A forearm rests in a hard plastic channel during half-hour training sessions. Provide the cushion on its floor.

The floor is flat, about 221 mm long and 66 mm wide between side walls, with small rounded corners along both edges. Take the datum on the floor's centre line, 125 mm from the wrist end. Four screw heads lie sunk in the floor on that line, 39 and 61 mm either side of the datum, in 10 mm recesses. They must be covered but need reaching only for repair.

The arm presses with up to 500 N. Expect sweat and daily wiping. Quantity: 120 a year.

A flat floor needs only a flat pad, so it is cut from foam sheet and glued down. The foam must be closed-cell, as an open-cell one would soak up sweat and could not be wiped clean. No shaped mould is called for.

It measures 204 × 42 mm and is 8 mm thick. Spread over that area, 500 N gives about 59 kPa. The width leaves 12 mm to each side wall, clear of the rounded edges, so the pad lies flat and its rim can be wiped round.

It starts 5 mm from the wrist end and stops about 13 mm short of the elbow end. All four screw recesses lie well under it. The corners have an 8 mm radius, as a sharp corner is where a glued pad starts to peel.

The model, in OpenSCAD:

```openscad
// Forearm pad.

$fn = 96;

PAD_T = 8;

// A polygon with rounded corners.
module outline(points, radius = 0) {
    offset(r = radius) offset(delta = -radius) polygon(points);
}

module forearm_pad() {
    linear_extrude(PAD_T)
        outline([[-120, -21], [84, -21], [84, 21], [-120, 21]], 8);
}

forearm_pad();
```
